All the power electronics of a gantry cutter ride on one upright tray, which must come out through the housing's door. In x and z from the machine's datum, the door opening has corners at (100, 69), (100, 330), (-193, 330), (-193, 207), (-100, 154) and (-100, 69). Four M4 threads hold the tray, at (-185, 316), (92, 316), (-92, 97) and (92, 97). It carries three drivers of 118 x 75.5 mm (fixings 112 apart), supplies of 215 x 115 (205 apart) and 159 x 97 (149 apart), a contactor of 32 x 50 (40 apart) and a board of 72 x 96 (holes 62 x 86), about 2.5 kg in all. Drivers, contactor and board are serviced from the door. The tray must be earthed. The yearly need is 300.

The units cover about 75,000 mm², and the door opening itself has only about 66,000. Both faces must be used. Drivers, contactor and board face the door; the two supplies, which are seldom touched, go on the far side.

The outline keeps at least 2 mm inside the door opening at the sides, top and slope, so the tray comes out without tilting. A 44 x 38 mm window with 8 mm corners lets the wiring pass from one face to the other.

I use flat 2 mm galvanised DX51D. It needs no bending or coating, and its bare zinc makes good contact at the earth stud. Units stand on pressed-in standoffs, twelve M4 and four M3, so a screw on one face needs no nut on the other. Four 4.5 mm holes take the fixing screws.

CAD program (CadQuery, mm):

```python
"""Electronics tray."""

import cadquery as cq

SHEET = 1.5
HOUSE_X = 116
WALL_X = HOUSE_X - SHEET
DESK_X = -209
TRAY_EARTH = (-60, 105)
TRAY_T, TRAY_Y = 2, 225
TRAY_OUTLINE = [(98, 88), (98, 328), (-191, 328), (-191, 209), (-98, 156), (-98, 88)]
HANGER_HOLE = 22.5
HANGER_AT = [(DESK_X + SHEET, 316, 1), (WALL_X, 316, -1), (-WALL_X, 97, 1), (WALL_X, 97, -1)]
TRAY_SCREWS = [(x + hand * HANGER_HOLE, z) for x, z, hand in HANGER_AT]
TRAY_WINDOW, TRAY_WINDOW_AT = (44, 38), (70, 228)
DRIVER, DRIVER_AT = (118, 75.5, 34), [(-120, 288, 1), (3, 288, 1), (-38, 176, -1)]
DRIVER_HOLES = 112                  # DM542
SUPPLY_36, SUPPLY_36_AT = (215, 115, 30), (-68, 270.5)
SUPPLY_24, SUPPLY_24_AT = (159, 97, 30), (-14, 162.5)
CONTACTOR, CONTACTOR_AT = (32, 50, 36), (80, 275)
BOARD_AT = (60, 154)
BOARD_HOLES = [(x, y) for x in (-31, 31) for y in (-43, 43)]
CLEAR = {3: 3.4, 4: 4.5, 5: 5.5, 6: 6.6, 8: 9, 10: 11}
STANDOFF_D = {3: 4.2, 4: 7.1}


def ears(size, at=(0, 0), upright=False):
    """Two fixing holes of a driver, supply or contactor."""
    half = DRIVER_HOLES / 2 if size == DRIVER else size[upright] / 2 - 5
    return [(at[0], at[1] + k * half) if upright else (at[0] + k * half, at[1]) for k in (-1, 1)]


def rear_posts():
    return [*(p for at in DRIVER_AT for p in ears(DRIVER, at)), *ears(CONTACTOR, CONTACTOR_AT, True)]


def front_posts():
    return [*ears(SUPPLY_36, SUPPLY_36_AT), *ears(SUPPLY_24, SUPPLY_24_AT)]


def board_posts():
    return [(BOARD_AT[0] + x, BOARD_AT[1] + z) for x, z in BOARD_HOLES]


window = (
    cq.Workplane("XZ", origin=(0, TRAY_Y, 0))
    .center(*TRAY_WINDOW_AT)
    .rect(*TRAY_WINDOW)
    .extrude(-TRAY_T)
    .edges("|Y")
    .fillet(8)
)

result = (
    cq.Workplane("XZ", origin=(0, TRAY_Y, 0))
    .polyline(TRAY_OUTLINE)
    .close()
    .extrude(-TRAY_T)
    .edges("|Y")
    .fillet(4)
    .cut(window)
    .pushPoints(rear_posts() + front_posts())
    .hole(STANDOFF_D[4])
    .pushPoints(board_posts())
    .hole(STANDOFF_D[3])
    .pushPoints([TRAY_EARTH, *TRAY_SCREWS])
    .hole(CLEAR[4])
)
```
